A 45 mm pin joins a heavy cylinder to a robot's arm. It slides into the arm from one side, and this part stops it from coming out again or turning. Positions are from the pin's centre.
- The pin's end is flush with the floor of a milled recess in the arm. The recess is 62 mm wide and 124 mm long with round ends.
- The pin has two M8 threads at ±14 mm along the recess, and the arm has two more at ±42 mm.
- The cylinder pulls with up to 46 kN. Its spherical bearing slides on a ball about 60 mm across, and friction there, at a coefficient of 0.1, tries to turn the pin.
- It must come off with one key for service.
- The robot is hosed down in use. Yearly need: 600.

The turning moment is 46 kN × 0.1 × 30 mm = 138 Nm. It enters the plate at the pin's two screws, 28 mm apart, as 4.9 kN each, and leaves at the arm's screws, 84 mm apart, as 1.6 kN each. If a joint slips, 4.9 kN on an 8 mm screw in 6 mm plate presses with 103 MPa. Laser-cut S235 of that thickness is ample, and it is painted.

One flat plate holds the pin both ways. It spans the pin and the arm, and four M8 screws in 9 mm holes fix it, so one key undoes everything.

The outline is a long lozenge, 116 mm by about 51 mm. It is widest over the pin, which it covers completely, and narrows to 26 mm at the ends, where only one screw sits. It lies inside the recess with 4 mm to spare at each end.

The part in build123d (millimetres):

```python
"""Pin keeper."""

import math
from typing import NamedTuple
from build123d import *

STAND_H = 2000
SHOULDER_X, SHOULDER_Z = 730, 535
LINK_L = 1150
FOREARM_L = 1220
FOREARM_RISE = 115
POSE = {"A1": -6, "A2": -102.2, "A3": 89.5, "A4": 0, "A5": 0, "A6": 0}
LEAD_IN = 0.5
GASKET_GAP = 1.2
PITCH = {3: 0.5, 4: 0.7, 5: 0.8, 6: 1, 8: 1.25, 10: 1.5, 12: 1.75, 16: 2, 20: 2.5, 24: 3}
CLEARANCE = {3: 3.4, 4: 4.5, 5: 5.5, 6: 6.6, 8: 9, 10: 11, 12: 13.5, 16: 17.5, 24: 25}
X, Y, Z = Vector(1, 0, 0), Vector(0, 1, 0), Vector(0, 0, 1)
FLIP = Rot(180, 0, 0)


def facing(at, z, x=None):
    """A place at a point, with its z along the given way."""
    return Plane(at, x_dir=x or (Y if abs(Vector(z).X) > 0.9 else X), z_dir=z).location


def around(frame, d, angles, z=0):
    """Places on a circle of a frame, at the given angles or so many evenly spaced."""
    angles = [360 * k / angles for k in range(angles)] if isinstance(angles, int) else angles
    return [frame * Rot(0, 0, a) * Pos(d / 2, 0, z) for a in angles]


class Bore(NamedTuple):
    """A drilled hole that enters along -z of its place; tapped to `thread` deep, or reamed."""
    place: Location
    d: float
    depth: float
    thread: float = 0
    pitch: float = 0
    reamed: bool = False


class Seat(NamedTuple):
    """A milled face or recess with its floor at its place: round, or drawn out by `long`; `core` is open already."""
    place: Location
    d: float
    depth: float
    core: float = 0
    long: float = 0
    lead: float = 0


def tap(place, m, thread, pitch=0):
    pitch = pitch or PITCH[m]
    return Bore(place, m, thread + 2 * pitch, thread, pitch)


class Screws(NamedTuple):
    """A set of screws: size, clamped length, and where each head bears in the product."""
    m: int
    length: float
    grip: float
    places: list
    standard: str = "ISO4762"

    def within(self, frame, z=0):
        return [frame.inverse() * place * Pos(0, 0, z) for place in self.places]

    def through(self, frame, start=0, depth=0):
        return [Bore(place, CLEARANCE[self.m], depth or self.grip - start + 1) for place in self.within(frame, -start)]

    def tapped(self, frame, thread=0):
        return [tap(place, self.m, thread or math.ceil(self.length - self.grip + 1.5 * PITCH[self.m])) for place in self.within(frame, -self.grip)]

    def sunk(self, frame, d, depth):
        return [Seat(place, d, depth) for place in self.within(frame)]


class Turned(NamedTuple):
    """A round piece along z: outside and bore as (diameter, z), both from the low end to the high one."""
    outside: list
    bore: list = ()
    chamfer: float = LEAD_IN

    def corners(self):
        """The half section as (radius, z), with every square outer corner chamfered."""
        bore = self.bore or [(0, self.outside[0][1]), (0, self.outside[-1][1])]
        ring, out = [Vector(d / 2, z) for d, z in (*self.outside, *bore[::-1])], []
        for before, here, after in zip(ring[-1:] + ring, ring, ring[1:] + ring[:1]):
            a, b = here - before, after - here
            c = min(self.chamfer, 0.45 * a.length, 0.45 * b.length)
            square = c > 0.4 and here.X > 0 and a.normalized().cross(b.normalized()).Z > 0.99
            out += [here - a.normalized() * c, here + b.normalized() * c] if square else [here]
        return [(p.X, p.Y) for p in out]

    def section(self):
        return flat(self.corners(), Plane.XZ)


def ring(outer, inner, z0, z1, chamfer=LEAD_IN):
    return Turned([(outer, z0), (outer, z1)], [(inner, z0), (inner, z1)] if inner else (), chamfer)


def flat(points, plane=Plane.XY):
    """A face through corners (u, v); a third number is that corner's radius."""
    corners, ends, edges = [Vector(*p[:2]) for p in points], [], []
    for k, (here, point) in enumerate(zip(corners, points)):
        back, on = (corners[k - 1] - here).normalized(), (corners[(k + 1) % len(corners)] - here).normalized()
        reach = point[2] / math.tan(math.radians(back.get_angle(on)) / 2) if len(point) > 2 else 0
        ends.append((here + back * reach, here + on * reach, -back))
    for (start, end, way), (following, *_) in zip(ends, ends[1:] + ends[:1]):
        edges += [Edge.make_tangent_arc(start, way, end)] if start != end else []
        edges.append(Edge.make_line(end, following))
    face = Face(Wire(edges))
    return plane * (face if face.normal_at().Z > 0 else -face)


def spun(points, place=Location()):
    return place * Solid.revolve(flat(points, Plane.XZ), 360, Axis.Z)


def drill(bores):
    for bore in bores:
        core = bore.d - bore.pitch
        mouth = [(bore.d / 2, 0.5), (bore.d / 2, -bore.thread), (core / 2, -bore.thread)] if bore.thread else [(core / 2, 0.5)]
        yield spun([(0, 0.5), *mouth, (core / 2, -bore.depth), (0, -bore.depth - 0.3 * core)], bore.place)


def cut(*groups):
    """Takes each group of solids out of the piece that is being built."""
    for group in groups:
        add(list(group), mode=Mode.SUBTRACT)


COLUMN = Pos(0, 0, STAND_H)
BASE = COLUMN * Rot(0, 0, -POSE["A1"])
STAND = Rot(0, 0, 45 - POSE["A1"])
LINK = COLUMN * Pos(SHOULDER_X, 0, SHOULDER_Z) * Rot(0, POSE["A2"], 0)
FOREARM = LINK * Pos(LINK_L, 0, 0) * Rot(0, POSE["A3"], 0)
WRIST = FOREARM * Pos(FOREARM_L, 0, FOREARM_RISE)
AXIAL = WRIST * facing((0, 0, 0), X)  # z along the forearm, from the wrist centre
MOTOR_PILOT = 114


class Motor(NamedTuple):
    """A servomotor with brake and resolver: flange face at z = 0, shaft toward +z, terminals toward +x."""
    name: str
    kg: float
    flange: float
    flange_t: float
    body: float
    length: float
    pilot_d: float
    screw_circle: float
    m: int
    shaft_d: float
    shaft_l: float
    key_w: float
    end_m: int
    torque: tuple  # rated and peak, N m
    plugs: tuple  # (x, y, z) of the foot of the power plug and of the resolver plug


MAIN = Motor("AC servomotor 400 V 5.5 kW, 30 Nm and 20 A at standstill, 4500 rpm at most, with shaft seal, 24 V brake and resolver", 27, 180, 18, 140, 288, MOTOR_PILOT, 200, 12, 32, 58, 10, 12, (30, 75), ((88, 0, -202), (88, 0, -238)))
SMALL = Motor("AC servomotor 400 V 2.6 kW, 9 Nm and 6 A at standstill, 4500 rpm at most, with shaft seal, 24 V brake and resolver", 10, 108, 12, 104, 226, 80, 125, 8, 20, 40, 6, 6, (9, 27), ((54, 16, -168), (54, -16, -168)))
END_GAP = 0.5
FOOT_T = 40
ANCHOR_SPOTS = [(405, 235), (405, 337), (337, 405), (235, 405)]
FEET = [STAND * Rot(0, 0, 90 * k) for k in range(4)]
BASE_PAD_Z = 34
BASE_H = 228
BOLT_CIRCLE, BOLT_ANGLES = 780, [90 * k + a for k in range(4) for a in (35, 55)]
PANEL_Y = 280
PANEL_Z = 112
PANEL_T = 6
PANEL = BASE * facing((0, PANEL_Y, PANEL_Z), Y)
POWER_SOCKET_X = -26
A1_MOTOR_Z = 450
A1_MODULE, A1_PINION_TEETH, A1_GEAR_TEETH, A1_GEAR_Z = 3, 20, 86, 392
A1_MOTOR_X = A1_MODULE * (A1_PINION_TEETH + A1_GEAR_TEETH) / 2
MOTOR_RELIEF = 4
A2_FACE_Y = 70
A2_MOTOR_Y = 115
TAIL_X = -318
TAIL_Z = 546
TAIL_FACE_Y = -168
RAIL_Z, RAIL_T, RAIL_CIRCLE, RAIL_LUGS = 414, 6, 520, (-118, -62)
RAIL = COLUMN * Pos(0, 0, RAIL_Z)
STOP_T = 12
BOX_X = -272
BOX_Y = -4
BOX_Z = 618
BOX_L = 136
BOX_W = 140
BOX_H = 87
LID_T = 8
BOX_FLOOR_Z = 8  # the machined pads under its two screws
BOX = COLUMN * Pos(BOX_X, BOX_Y, BOX_Z)
BOARD_T = 1.6
BOARD_Z = 20
BOARD_HOLES = (90, 94)
BOARD = BOX * Pos(0, 0, BOARD_Z) * Rot(0, 0, 180)
HUB_BACK_Y = -198
ROD_PIN_X = 33
ROD_PIN_Z = 215
CYLINDER_Y = -232
KEEPER_Y = -284
KEEPER_T = 6
KEEPER_TURN = -54
KEEPER = LINK * facing((ROD_PIN_X, KEEPER_Y, ROD_PIN_Z), -Y) * Rot(0, 0, KEEPER_TURN)
KEEPER_OUTLINE = [(58, -13, 10), (58, 13, 10), (0, 29, 90), (-58, 13, 10), (-58, -13, 10), (0, -29, 90)]
BUFFERS = [LINK * facing((100, -85, 216 * way), (-0.966, 0, 0.259 * way), Y) for way in (-1, 1)]  # front and back
HUB_PLATE, HUB_PLATE_T = LINK * facing((22, HUB_BACK_Y - 3, 0), -Y), 4
TAIL_END_X = -132
A3_FACE_Y = -85
A3_MOTOR_Y = -50
A3_SEAT_Y, A3_WASHER = A3_MOTOR_Y - MOTOR_RELIEF - 2, ring(24, 13, 0, 2.5, 0)  # spot faces and hardened washers of the elbow's screws
PLATE_T = 18
PLATE = FOREARM * facing((TAIL_END_X - PLATE_T, 0, 0), X)
INTERFACE, INTERFACE_T = FOREARM * facing((196, 116, 72), Y), 5
MODULE = 2
DRIVE_TEETH = 26
CENTRE_TEETH = 36
SHAFT_RISE = 20
SHAFT_Y = math.sqrt((MODULE * (DRIVE_TEETH + CENTRE_TEETH) / 2) ** 2 - SHAFT_RISE ** 2)
MOTOR_Y = SHAFT_Y + MODULE * DRIVE_TEETH
MOTOR_FACE_X = TAIL_END_X - PLATE_T - FOREARM_L
HOUSING_SEAM_X = -431
SHIELD_END = -395
A4_FACE_X = -322
NECK_FLANGE_T = 14
A5_FACE_Y = 57
A6_FACE_X = 213
SIDE_FACE_Y = -100
DOME_Y = 112
DOME_CIRCLE = 212
DOME, COVER = WRIST * facing((0, DOME_Y, 0), Y), WRIST * facing((0, SIDE_FACE_Y - GASKET_GAP, 0), -Y)
END_WASHERS = {MAIN: ring(44, 13.5, 0, 4, 0), SMALL: ring(28, 6.6, 0, 3, 0)}  # they clamp the pinions against the shafts' shoulders
ROD_PIN = (LINK * Pos(ROD_PIN_X, CYLINDER_Y, ROD_PIN_Z)).position
TAIL_PIN = (COLUMN * Pos(TAIL_X, CYLINDER_Y, TAIL_Z)).position
CYLINDER = facing(TAIL_PIN, ROD_PIN - TAIL_PIN, (ROD_PIN - TAIL_PIN).cross(Y))
HEAD_SIDE = 84
PORT_Z = 573
MANIFOLD = CYLINDER * facing((HEAD_SIDE / 2, 0, PORT_Z), X, Z)
MANIFOLD_H = 72
TAIL_AXLE = COLUMN * facing((TAIL_X, TAIL_FACE_Y, TAIL_Z), -Y)
TAIL_KEEPER_T = 8
TAIL_KEEPER_Z = 81.5
CARRIER = {"A1": BASE * Pos(0, 0, BASE_H), "A2": COLUMN * facing((SHOULDER_X, A2_FACE_Y, SHOULDER_Z), -Y), "A3": FOREARM * facing((0, A3_FACE_Y, 0), -Y),
           "A4": WRIST * facing((A4_FACE_X, 0, 0), -X), "A5": WRIST * facing((0, A5_FACE_Y, 0), Y), "A6": WRIST * facing((A6_FACE_X, 0, 0), -X)}
CASE = CARRIER | {"A1": COLUMN * Pos(0, 0, BASE_H), "A2": LINK * facing((0, A2_FACE_Y, 0), -Y), "A3": LINK * facing((LINK_L, A3_FACE_Y, 0), -Y)}
MOTOR = {"A1": COLUMN * facing((A1_MOTOR_X, 0, A1_MOTOR_Z), -Z, Y), "A2": COLUMN * facing((SHOULDER_X, A2_MOTOR_Y, SHOULDER_Z), -Y, -X),
         "A3": FOREARM * facing((0, A3_MOTOR_Y, 0), -Y, -Z),
         **{axis: AXIAL * Pos(y, SHAFT_RISE * bool(y), MOTOR_FACE_X) * Rot(0, 0, -90) for axis, y in (("A4", -MOTOR_Y), ("A5", MOTOR_Y), ("A6", 0))}}
MAIN_AXES, WRIST_AXES = ("A1", "A2", "A3"), ("A4", "A5", "A6")


def motor_screws(motor, axes):
    return [place * FLIP for axis in axes for place in around(MOTOR[axis], motor.screw_circle, (45, 135, 225, 315), -motor.flange_t)]


def flipped(places):
    return [place * FLIP for place in places]


def end_screw(motor, length, axes):
    grip = END_GAP + END_WASHERS[motor].outside[-1][1]
    return Screws(motor.end_m, length, grip, [MOTOR[axis] * Pos(0, 0, motor.shaft_l + grip) for axis in axes])


A3_WASHER_T = A3_WASHER.outside[-1][1]
A3_GRIP = A3_SEAT_Y - A3_FACE_Y + A3_WASHER_T
SCREWS = {
    "Anchor screw": Screws(16, FOOT_T + 6, FOOT_T + 6, [foot * Pos(*spot, FOOT_T + 6) for foot in FEET for spot in ANCHOR_SPOTS]),  # drawn down to the floor
    "Base bolt": Screws(24, 65, BASE_PAD_Z + 4, around(BASE, BOLT_CIRCLE, BOLT_ANGLES, BASE_PAD_Z + 4), "ISO4017"),
    "Panel screw": Screws(6, 16, PANEL_T, [PANEL * Pos(x, y, PANEL_T) for x in (-100, 100) for y in (-48, 48)]),
    "Socket screw": Screws(4, 10, 5, [PANEL * Pos(POWER_SOCKET_X + x, y, PANEL_T + 5) for x in (-65, 65) for y in (-16, 16)]),
    "A1 carrier screw": Screws(16, 60, 38, flipped(around(CARRIER["A1"], 300, 16, -38))),
    "A1 case screw": Screws(16, 110, 83, flipped(around(CASE["A1"], 440, range(30, 350, 20), 39))),
    "Stop screw": Screws(16, 120, 83 + STOP_T, flipped(around(CASE["A1"], 440, (-10, 10), 39 - STOP_T))),
    "A1 gear screw": Screws(8, 25, 12, around(COLUMN, 148, 8, A1_GEAR_Z + 12)),
    "A2 carrier screw": Screws(16, 65, 45, flipped(around(CARRIER["A2"], 280, [90 + 360 * k / 28 for k in range(1, 28)], -45))),
    "A2 case screw": Screws(12, 50, 30, flipped(around(CASE["A2"], 346, 24, 102))),
    "A3 carrier screw": Screws(12, 50, A3_GRIP, flipped(around(CARRIER["A3"], 210, [a + b for a in (0, 180, 270) for b in (-14, 0, 14)], -A3_GRIP))),
    "A3 inner screw": Screws(12, 40, 22, flipped(around(CARRIER["A3"], 156, 12, -22))),  # sunk under the motor
    "A3 case screw": Screws(10, 40, 23, flipped(around(CASE["A3"], 286, 30, 80))),
    **{f"{axis} motor screw": Screws(12, 35, MAIN.flange_t, motor_screws(MAIN, [axis])) for axis in MAIN_AXES},
    "Wrist motor screw": Screws(8, 25, SMALL.flange_t, motor_screws(SMALL, WRIST_AXES)),
    "A1 pinion screw": end_screw(MAIN, 25, ["A1"]), "Motor pinion screw": end_screw(SMALL, 16, ["A4", "A5"]),
    "Plate screw": Screws(8, 25, 9, [PLATE * Pos(y, z, PLATE_T - 9) * FLIP for y, z in ((-84, 184), (0, 184), (84, 184), (-84, 86), (84, 86))]),  # their counterbores lie outside the motors' O-rings
    "Wrist screw": Screws(8, 180, 165, flipped(around(CASE["A4"], 206, [90 * k + a for k in range(4) for a in (-24, -12, 0, 12, 24)], 43))),
    "A4 case screw": Screws(8, 80, 30 + SHIELD_END - HOUSING_SEAM_X, flipped(around(CASE["A4"], 206, (45, 135, 225, 315), 43))),
    "A4 carrier screw": Screws(8, 25, NECK_FLANGE_T, flipped(around(CARRIER["A4"], 162, 20, -NECK_FLANGE_T))),
    "A5 carrier screw": Screws(8, 25, 15, flipped(around(CARRIER["A5"], 154, [a + b for a in (90, 270) for b in range(-24, 25, 12)], -15))),
    "Dome screw": Screws(6, 45, 32, around(DOME, DOME_CIRCLE, [11.25 + 22.5 * k for k in range(16)], 10)),
    "A6 case screw": Screws(6, 30, 17, flipped(around(CASE["A6"], 178, [90 * k + a for k in range(4) for a in (-24, -12, 0, 12, 24)], 18))),
    "Flange screw": Screws(8, 25, 15, flipped(around(CARRIER["A6"], 124, [15 + 30 * k for k in range(12)], -15))),
    "Cover screw": Screws(5, 12, 4 + GASKET_GAP, [COVER * Pos(x, way * z, 4) for x, z in ((-44, 48), (44, 54), (132, 49)) for way in (1, -1)]),
    "Tail screw": Screws(12, 60, 40, flipped(around(TAIL_AXLE, 58, (45, 135, 225, 315), -40))),
    "Tail keeper screw": Screws(10, 25, TAIL_KEEPER_T, around(TAIL_AXLE, 28, (90, 270), TAIL_KEEPER_Z + TAIL_KEEPER_T)),
    "Pin screw": Screws(8, 20, KEEPER_T, around(KEEPER, 28, 2, KEEPER_T)),
    "Keeper screw": Screws(8, 20, KEEPER_T, around(KEEPER, 84, 2, KEEPER_T)),
    "Manifold screw": Screws(8, 80, MANIFOLD_H, [MANIFOLD * Pos(13 * way, -24 * way, MANIFOLD_H) for way in (1, -1)]),
    "Buffer screw": Screws(8, 25, 13.6, [place * Pos(0, 0, 13.6) for place in BUFFERS]),
    "Hub plate screw": Screws(8, 16, HUB_PLATE_T, [HUB_PLATE * Pos(-10, z, HUB_PLATE_T) for z in (-30, 30)]),
    "Rail screw": Screws(8, 16, RAIL_T, around(RAIL, RAIL_CIRCLE, RAIL_LUGS, RAIL_T)),
    "Box screw": Screws(6, 20, BOX_FLOOR_Z + 1, [BOX * Pos(x, -18, BOX_FLOOR_Z + 1) for x in (-24, 30)]),
    "Board screw": Screws(3, 8, BOARD_T, [BOARD * Pos(u * BOARD_HOLES[0] / 2, v * BOARD_HOLES[1] / 2, BOARD_T) for u in (-1, 1) for v in (-1, 1)]),
    "Lid screw": Screws(4, 20, LID_T + GASKET_GAP, [BOX * Pos(u * (BOX_L / 2 - 6), v * (BOX_W / 2 - 6), BOX_H + GASKET_GAP + LID_T) for u in (-1, 1) for v in (-1, 1)]),
    "Interface screw": Screws(6, 16, INTERFACE_T, [INTERFACE * Pos(x, 0, INTERFACE_T) for x in (-50, 50)]),
}
KEEPER_BORES = [*SCREWS["Pin screw"].through(KEEPER), *SCREWS["Keeper screw"].through(KEEPER)]

with BuildPart() as keeper:
    extrude(flat(KEEPER_OUTLINE), KEEPER_T)
    cut(drill(KEEPER_BORES))

result = keeper.part
```
